A soft lift tube, 126 mm thick, runs over a pulley at the end of an arm. If the operator pulls it aside or it goes slack, it must not come off.

From the pulley's axle and middle plane:
- The pulley is 260 mm in diameter and 134 wide. The tube's centre line runs at a radius of 143 mm.
- The only thing to fix to is a steel cheek plate on one side. Its face toward the arm is 90.5 mm from the middle plane. Along a line 28 degrees above the horizontal, it has free surface there from 40 to 85 mm out.
- In normal running nothing may touch the tube.
- A tube with 610 N in it, pulled 30 degrees aside, pushes with about 300 N.
- The guard must have no edge that could cut the tube.

Needed: 120 a year.

Round bar has no edges along its length, and one bend makes the whole guard. I use 20 mm S235: a straight leg welded to the cheek, a half circle round the tube, and a free leg on the far side.

The first leg lies against the cheek's face, so its centre is 100.5 mm from the middle plane, and that becomes the bend radius, five times the bar. It starts 42 mm from the axle, which gives over 40 mm of weld. The half circle is centred 177 mm out. In normal running the tube has 27 mm free on each side and 61 mm outside it. It can hop over the pulley's rim, but inside the hoop it can't move far enough sideways to fall beside the pulley, so it drops back into the groove.

The worst push is at the tip, about 190 mm beyond the cheek: 300 x 190 / 785 = 73 N/mm2, safe in mild steel. The free leg ends 135 mm from the axle. A tube pulled over the rim until it leans on the hoop would clear the sharp edge of a square-cut end by only about 16 mm, and a soft tube squashed there can touch it, so the edge could cut the tube. I therefore round it to a 5 mm radius all the way round, before the hoop is welded on.

CAD program (CadQuery, mm):

```python
"""Guard hoop, drawn flat: x runs out from the pulley's axle along the line 28 degrees above the horizontal, y is measured from the middle plane, and the cheek is toward -y."""

import cadquery as cq

OUTER_D = 95
TUBE_Y = 138
HOOP_D = 20
HOOP_START = 42
HOOP_END = 135
HOOP_END_R = 5  # rounds the free end, which a squashed tube can touch
HOOP_BOW = 177
HOOP_R = TUBE_Y - OUTER_D / 2 + HOOP_D / 2

path = (
    cq.Workplane("XY")
    .moveTo(HOOP_START, -HOOP_R)
    .lineTo(HOOP_BOW, -HOOP_R)
    .threePointArc((HOOP_BOW + HOOP_R, 0), (HOOP_BOW, HOOP_R))
    .lineTo(HOOP_END, HOOP_R)
)

result = (
    cq.Workplane("YZ", origin=(HOOP_START, -HOOP_R, 0))
    .circle(HOOP_D / 2)
    .sweep(path)
    .faces(cq.selectors.NearestToPointSelector((HOOP_END, HOOP_R, 0)))
    .edges()
    .fillet(HOOP_END_R)
)
```
